Each ducted fan hangs from one arm that joins its tilting shaft to the motor's seat. Design that arm: 120 a year, and one part should serve left and right.

Measure from the shaft's flange face. The flange is 62 mm across, with a recess 32 in diameter and 2.5 deep and six 5.5 mm holes on a 50 circle. Screws come from the shaft's side. The motor seat has a 25 mm bore with a shoulder at 146, and a 6 mm dowel enters it at 137.5. The dowel stands 40° from the line through two opposite flange holes, one way on the right and the other way on the left. The fan axis is at 161.

Three 5.5 mm motor leads run through the middle; the shaft's bore is 19. The fan pulls 220 N across the arm, and the tilt drive can twist it with 28 N·m. Some rain gets in.

It is a round, concentric piece that carries bending, so I turn it from 7075-T6 bar. The flange is then tapped and the dowel holes are reamed in a jig. Bare 7075 corrodes in the rain that gets in, so the piece is anodised before it is painted. Paint stays off the pilot, the flange's face, the threads, the dowel holes and the end that enters the seat: it would fill their play and weaken the glue.

The tube is 24.9 by 19 mm: the outside slides into the seat, where glue takes up the 0.1 mm of play, and the bore continues the shaft's. Square edges would chafe the leads at the bore's ends, where a 0.5 mm gap stays between pilot and shaft, and where the dowel holes enter the bore, so these edges are rounded by 0.3 mm before anodising. The edge of the shaft's bore across that gap needs the same 0.3 mm, which I ask of the shaft's designer. Bending is worst where the 6 mm flange ends: 220 N × 155 mm = 34 N·m over 1,000 mm³, or 34 MPa. A small cone at that corner eases the step.

A 31.95 mm pilot, 2 mm long, centres it in the shaft's recess. The M5 threads are in this flange, since the screws come from the other side. At 137.5 mm there are two dowel holes, 40° to either side. Each hand uses one of them, so a single part serves both. The dowel ends flush with the bore, and about 1.2 mm of that end is chamfer, so it bears on only 1.75 mm of the wall; the rounding lies within the chamfer's length. At 28 N·m it presses there with about 2,420 / (6 × 1.75) = 230 MPa, well within this alloy.

CAD program (FreeCAD, mm):

```python
"""Duct strut."""

import math

import FreeCAD as App
import Part
from FreeCAD import Vector

X = Vector(1, 0, 0)
Z = Vector(0, 0, 1)
SIDES = (1, -1)  # right, left
DUCT_X = 435
STRUT_STOP, STRUT_PIN_X, STRUT_PIN = 15, 23.5, (6, 8)  # from the fan's axis: the strut's shoulder and its dowel; diameter, length
TILT = (-10, 90)  # degrees forward from hover
SHAFT_D, SHAFT_BORE = 25, 19
EDGE_R = 0.3  # rounding of the bore's edges, which the motor's leads touch
FLANGE_X = 268
FLANGE_D, FLANGE_T, FLANGE_PCD, FLANGE_SCREWS = 62, 6, 50, 6
PILOT_D = 32
STRUT_X = FLANGE_X + FLANGE_T
STRUT_L = DUCT_X - STRUT_STOP - STRUT_X
STRUT = [(PILOT_D - 1.05, -2), (PILOT_D - 0.05, -1.5), (PILOT_D - 0.05, 0), (FLANGE_D, 0), (FLANGE_D, FLANGE_T), (SHAFT_D + 1.9, FLANGE_T),
         (SHAFT_D - 0.1, FLANGE_T + 1), (SHAFT_D - 0.1, STRUT_L - 1), (SHAFT_D - 2.1, STRUT_L)]


def rod(at, way, d, length):
    return Part.makeCylinder(d / 2, length, at, way)


def circle_of(d, count):
    return [Vector(d / 2 * math.cos(a), d / 2 * math.sin(a), 0) for a in (math.radians(360 * i / count) for i in range(count))]


def half_section(outline):
    """The face that a list of (diameter, length) encloses, ready to revolve about z."""
    points = [Vector(d / 2, 0, z) for d, z in outline]
    return Part.Face(Part.makePolygon(points + points[:1]))


STRUT_PIN_WAYS = [App.Rotation(Z, k * sum(TILT) / 2).multVec(X * -1) for k in SIDES]  # one of them points down in a right duct, the other in a left one
STRUT_PIN_Z = DUCT_X - STRUT_PIN_X - STRUT_X

strut = half_section([*STRUT, (SHAFT_BORE, STRUT_L), (SHAFT_BORE, STRUT[0][1])]).revolve(Vector(0, 0, 0), Z, 360)
for at in circle_of(FLANGE_PCD, FLANGE_SCREWS):
    strut = strut.cut(rod(at, Z, 5, FLANGE_T))
for way in STRUT_PIN_WAYS:
    strut = strut.cut(rod(Vector(0, 0, STRUT_PIN_Z), way, STRUT_PIN[0] + 0.02, SHAFT_D))
strut = strut.makeFillet(EDGE_R, [edge for edge in strut.Edges  # the bore's ends, and the dowel holes' inner edges
                                  if not isinstance(edge.Curve, (Part.Line, Part.LineSegment))
                                  and math.hypot(edge.Vertexes[0].X, edge.Vertexes[0].Y) < SHAFT_BORE / 2 + 0.01])

result = strut
Part.show(result)
```
